We need the rear wall of a combat robot's body, one a year. It stands welded on the floor and holds the two uprights that carry the arm's pivot pin.

Datum: middle of the base, floor's top face; x forward, z up. The wall's outside is at x -252. The uprights' inner faces are at y ±127; each takes seven M5 bolts at x -215 and -190, z 22, 97 and 121, and at x -228, z 97.

At assembly the 9 kg jaw is lowered in and must rest by itself, almost at height, until the pin is pushed through. Its two side blocks then have their undersides at z 191, from x -251 to -172 and y 111 to 126.4 on each side.

The wall also holds a 22 x 11 mm charging socket at y 62.5, z 113 with M3 screws 16 mm to either side, a 5 mm lamp at y 60, z 137, and a radio box on 2.9 mm tapping screws at y -76 and -40, z 114. Two flat ties to the side walls are welded on its outside, from y ±100 outward.

A flat wall can't hold the uprights, so I bend it into a channel: one 3 mm sheet of 5052-H32 with a flange at each side, outer faces 254 mm apart. The uprights bolt flat on the flanges. Each flange is 74 mm long, which puts its edge 12 mm ahead of the foremost bolts' centres. The channel also stands stiffly on its weld to the floor.

The wall is 157 mm high. To carry the jaw at assembly, each flange has a horn 26 mm wide that rises to z 190.7. The jaw's blocks lie on the horns, 0.3 mm below their final height, so the pin's lead can lift them into line; once it is in, the horns are free of load. They are part of the flat blank and cost no extra piece.

The openings for socket, lamp, radio box and bolts are cut before bending. Inside bend radius is 3 mm, equal to the sheet.

The model, in FreeCAD:

```python
"""Rear plate."""

import FreeCAD as App
import Part
from FreeCAD import Vector

GROUND_CLEAR = 11
SHEET = 2
REAR_T = 3
DECK = GROUND_CLEAR + SHEET
BASE_L = 252
REAR_TOP, REAR_W, REAR_FLANGE = 170, 127, 74
REST_X, REST_GAP = (-242, -216), 0.3  # horns on which the jaw lies until its pin is in
UPRIGHT_BOLTS = [*[(x, z) for x in (-215, -190) for z in (134, 110, 35)], (-228, 110)]
CLEAR = {3: 3.4, 4: 4.5, 5: 5.5, 6: 6.6}
PIVOT = Vector(-236, 219, 0)
BLOCK_Z = (-15, 25)
RADIO_AT = Vector(-249, -88, 104)
RADIO = (64, 60, 46)
RADIO_SCREW = 18
LAMP = (60, 150)
CHARGE_AT = Vector(62.5, 126, 0)
CHARGE_BODY = (22, 11, 16)
CHARGE_SCREW = 16


def rounded_block(inset, radius):
    """A block this far inside the plate's outline, with its two rear upright edges rounded."""
    x, y = -BASE_L + inset, REAR_W - inset
    block = Part.makeBox(REAR_FLANGE - inset, 2 * y, REAR_TOP - DECK, Vector(x, -y, 0))
    edges = [e for e in block.Edges if abs(e.CenterOfMass.x - x) < 0.01 and abs(e.CenterOfMass.y) > 1]
    return block.makeFillet(radius, edges)


SIDES = (-1, 1)
RADIO_SCREWS = [(RADIO_AT.y + RADIO[1] / 2 + s * RADIO_SCREW, RADIO_AT.z + RADIO[2] / 2) for s in SIDES]
CHARGE_SCREWS = [(CHARGE_AT.x + s * CHARGE_SCREW, CHARGE_AT.y) for s in SIDES]
REAR_HOLES = [(5.1, *LAMP), *[(CLEAR[3], *p) for p in RADIO_SCREWS + CHARGE_SCREWS]]
CHARGE_HOLE, REST_TOP = (CHARGE_BODY[0] + 0.6, CHARGE_BODY[1] + 0.6, 1), PIVOT.y + BLOCK_Z[0] - REST_GAP

rear = rounded_block(0, 2 * REAR_T).cut(rounded_block(REAR_T, REAR_T))

horns = [
    Part.makeBox(REST_X[1] - REST_X[0], REAR_T, REST_TOP - REAR_TOP, Vector(REST_X[0], y, REAR_TOP - DECK))
    for y in (-REAR_W, REAR_W - REAR_T)
]
rear = rear.multiFuse(horns).removeSplitter()

width, height, radius = CHARGE_HOLE
charge_hole = Part.makeBox(
    REAR_T, width, height, Vector(-BASE_L, CHARGE_AT.x - width / 2, CHARGE_AT.y - DECK - height / 2)
)
corners = [e for e in charge_hole.Edges if abs(e.CenterOfMass.x - (-BASE_L + REAR_T / 2)) < 0.01]
cutters = [charge_hole.makeFillet(radius, corners)]

for x, z in UPRIGHT_BOLTS:
    cutters.append(Part.makeCylinder(CLEAR[5] / 2, 2 * REAR_W, Vector(x, -REAR_W, z - DECK), Vector(0, 1, 0)))
for diameter, y, z in REAR_HOLES:
    cutters.append(Part.makeCylinder(diameter / 2, REAR_T, Vector(-BASE_L, y, z - DECK), Vector(1, 0, 0)))

for cutter in cutters:
    rear = rear.cut(cutter)

result = rear.removeSplitter()
Part.show(result)
```
